This is the body of a panelboard cabinet let into a wall: its back, its two long sides and the seat for the front. Measure x and y from the middle, z from the back.

- End walls: two, 372 mm wide. Their front flanges, 344 mm long, lie flush at z = 115.
- Trim: rests at z = 115. Its flat back, 376 x 791 mm, must cover the body's outline.
- Interior pan: M6 at x = ±68, y = -290 and 275.
- Earth bar: M6 at x = ±85, y = -360. Front's earth lead: M6 at x = -140, y = -325.
- Branch breakers end at x = ±107; their wires need 70 mm straight beyond.
- Wall: four fixings, 300 x 700 mm apart.

The panel weighs 22 kg, or 216 N, and a hand may add 100 N downward at the main handle. All metal that isn't live must be earthed through this part. Indoors. We build 2,000 a year.

The body has to join wall, interior and front, and earth them all. I make it as one channel, 375 x 790 x 115 mm, laser cut and bent from 1.5 mm galvanised sheet. The zinc stays bare, so the earth studs touch metal without any masking.

The sides' inner faces stand at x = ±186. That leaves 79 mm beyond the breakers, where the wires need 70.

Along the front, both sides turn inward by 15 mm. These flanges stiffen the long edges and give the trim a flat seat. They leave 345 mm between them, so the end walls' 344 mm flanges drop in level. The ends stay open for the end walls, which keeps every bend straight.

Seven 6 mm holes take clinched M6 studs. Four 8 mm holes take the wall screws. Weight and hand give 316 N, or 79 N a hole. On 8 x 1.5 mm that is 6.6 MPa, which is low for steel.

The part in FreeCAD (millimetres):

```python
"""Box."""

import FreeCAD as App
import Part
from FreeCAD import Vector

SHEET = 1.5
SIDES = (-1, 1)
STUD_D = 6  # M6 clinch studs, and their holes

BOX_W, BOX_L, BOX_D = 375, 790, 115
BOX_FLANGE = 15
WALL_HOLES, WALL_HOLE_D = (300, 700), 8
PAN_STUD_X = 68
PAN_STUD_YS = (-290, 275)
PAN_STUDS = [(i * PAN_STUD_X, y) for y in PAN_STUD_YS for i in SIDES]
EARTH_Y = -360
EARTH_STUD_X = 85
EARTH_STUDS = [(i * EARTH_STUD_X, EARTH_Y) for i in SIDES]
FRONT_LEAD_STUD = (-140, -325)


def rounded_bar(inset, radius):
    """A bar along the box, inset from its outside, with its long edges rounded."""
    bar = Part.makeBox(BOX_W - 2 * inset, BOX_L, BOX_D - 2 * inset,
                       Vector(-BOX_W / 2 + inset, -BOX_L / 2, inset))
    return bar.makeFillet(radius, [e for e in bar.Edges if e.BoundBox.YLength > BOX_L / 2])


def discs(d, *places):
    return [Part.makeCylinder(d / 2, SHEET, Vector(x, y, 0)) for x, y in places]


# The bends have an inside radius of one thickness
box = rounded_bar(0, 2 * SHEET).cut(rounded_bar(SHEET, SHEET))

# The open top, between the flanges
lip = BOX_W / 2 - BOX_FLANGE
box = box.cut(Part.makeBox(2 * lip, BOX_L, BOX_D, Vector(-lip, -BOX_L / 2, BOX_D / 2)))

wall_holes = [(i * WALL_HOLES[0] / 2, j * WALL_HOLES[1] / 2) for i in SIDES for j in SIDES]
holes = discs(WALL_HOLE_D, *wall_holes)
holes += discs(STUD_D, *PAN_STUDS, *EARTH_STUDS, FRONT_LEAD_STUD)
box = box.cut(Part.makeCompound(holes))

result = box.removeSplitter()
Part.show(result)
```
